This is the soft scrubbing part of a pool robot's two brushes. Measure everything from the brush's axis.

Each brush has a square plastic tube as its core: 40 mm across flats, 6 mm corners, 120 mm long. The soft part must cover its whole length, slide on by hand and turn with it; plugs with flanges of 32 mm radius close the ends.

The axis runs 45.8 mm above the pool floor. The tips should just touch the floor and bend, without lifting the tracks. A hood of 49 mm radius surrounds the brush at the back and top.

It turns at 75 rpm on tile, concrete and vinyl liner, in chlorinated water, and must not scratch. A jam brings 1.7 N m to one brush. You may divide the length as you like; the robot has two brushes, and we build 20,000 robots a year.

Scrubbing without scratching asks for flexible fins, so the piece is moulded in TPE.

Its length follows from draft. The fins pull out of one mould half and lose 0.27 mm a side over 29 mm. In a single 120 mm piece that would be 1.1 mm a side, together more than the whole tip, which is 1.7 mm thick. So the brush gets four rings of 30 mm, 160,000 a year from one tool.

Each ring has 24 fins, 2.6 mm thick at the root, which reach 46.2 mm from the axis. That is 0.4 mm past the floor line, so they wipe it, and 2.8 mm remain to the hood.

The hub's bore, 25.9 mm in radius, rides on the tube's corners at 25.8. Eight inner ribs, two to each flat, press on the flats by 0.3 mm at one end and run out to nothing at the other. So the ring starts easily by hand, then grips, and the square turns it.

The model, in FreeCAD:

```python
"""Brush ring. A length of the finned sleeve; its ribs grip the flats of the core."""

import math
import FreeCAD as App
import Part
from FreeCAD import Vector

BRUSH_R = 46.2
BRUSH_HUB_R = 28
BRUSH_FINS = 24
RING_LENGTH = 30
CORE_SIDE = 40
Z = Vector(0, 0, 1)


def tan(degrees):
    return math.tan(math.radians(degrees))


def outline(points, z):
    """A closed outline at height z."""
    spots = [Vector(x, y, z) for x, y in points]
    return Part.makePolygon(spots + spots[:1])


def rectangle(x, y, z, length, width):
    """A rectangle centred on a point."""
    a, b = length / 2, width / 2
    return outline([(x + a, y + b), (x - a, y + b), (x - a, y - b), (x + a, y - b)], z)


def pad(at, length, width, depth, draft):
    """A drafted block that narrows from its root upwards."""
    x, y, z = at
    lean = depth * tan(draft)
    return Part.makeLoft([rectangle(x, y, z, length, width),
                          rectangle(x, y, z + depth, length - 2 * lean, width - 2 * lean)], True, True)


def around(shape, count, start=0):
    return [shape.rotated(Vector(0, 0, 0), Z, start + k * 360 / count) for k in range(count)]


def fin(z, less):
    return outline([(BRUSH_HUB_R - 1.5, -1.3 + less), (BRUSH_R - less, -0.85 + less),
                    (BRUSH_R - less, 0.85 - less), (BRUSH_HUB_R - 1.5, 1.3 - less)], z)


ring = Part.makeCone(BRUSH_HUB_R + 0.6, BRUSH_HUB_R + 0.3, RING_LENGTH)
ring = ring.cut(Part.makeCone(BRUSH_HUB_R - 2.1, BRUSH_HUB_R - 1.8, RING_LENGTH))
ring = ring.rotated(Vector(0, 0, 0), Z, 22.5)  # puts the seam of the bore behind a rib

ribs = [pad((CORE_SIDE / 2 + 2.6, y, 0), 5.8, 2.6, RING_LENGTH, 0.55) for y in (-10, 10)]
fins = around(Part.makeLoft([fin(0, 0), fin(RING_LENGTH - 1.2, 0.27)], True, True), BRUSH_FINS)
ring = ring.multiFuse(fins + [copy for rib in ribs for copy in around(rib, 4)]).removeSplitter()

result = ring
Part.show(result)
```
